A trailer's wheel rides on an arm of S355 box section, 60 high, 50 wide, wall 5. The arm's rear end is cut at 58 degrees from square, sloping away under the chassis, and is open. Close it.

- The cut face measures 113 x 50; its opening is 94 x 40.
- Stones, spray and salt must be kept out of the arm.
- Water that does get in must run out. At the front, a 48 mm cross tube all but fills the 50 mm high hollow.
- The welded arm is dipped in molten zinc, which must flow in and out.
- Nothing may stand out past the cut face's outline.
- No load from wheel or spring.
- Two a trailer: 3,000 a year.

With no load to carry, the cap only has to cover the opening and take a weld. I use 3 mm plate in S355, the arm's own grade, cut by laser.

At 100 x 46 it laps the opening by about 3 all round. That leaves a ledge of 2 along the sides and 6.6 at the ends for the weld, inside the arm's outline.

A 12 mm hole sits 30 below the middle, near the low end of the slope. On the cap's inside its lower edge is about 6 above the hollow's floor. But the cap faces upward, so that this edge climbs another 3 x sin 58 = 2.5 through the plate, and water stands about 8.5 deep before it runs out.

By itself, this hole misses two needs. The last 8.5 of water could leave only under the cross tube, through a gap of (50 - 48) / 2 = 1 mm that zinc can close. In the bath, the same narrow gaps are all that lets air or zinc through at the front. So I ask the arm's designer for a 16 mm hole through the middle of the arm's floor, centred 40 behind the cross tube's axis. It belongs to the arm, so the model below, of the cap alone, doesn't show it. The arm must have it before any cap is made; until then both needs stay missed. The arm lies level when the trailer is empty and its rear rises under load, so water runs out there. In the bath, zinc then passes at one end and air at the other.

The part in CadQuery (millimetres):

```python
"""Arm cap."""

from math import cos, radians
import cadquery as cq

THIN = 3
ARM_W = 50
ARM_H = 60
ARM_MITRE = 58

result = (
    cq.Workplane("XY")
    .box(ARM_W - 4, round((ARM_H - 7) / cos(radians(ARM_MITRE))), THIN)
    .edges("|Z")
    .fillet(3)
    .faces(">Z")
    .workplane(origin=(0, 0, 0))
    .pushPoints([(0, -30)])
    .hole(12)
)
```
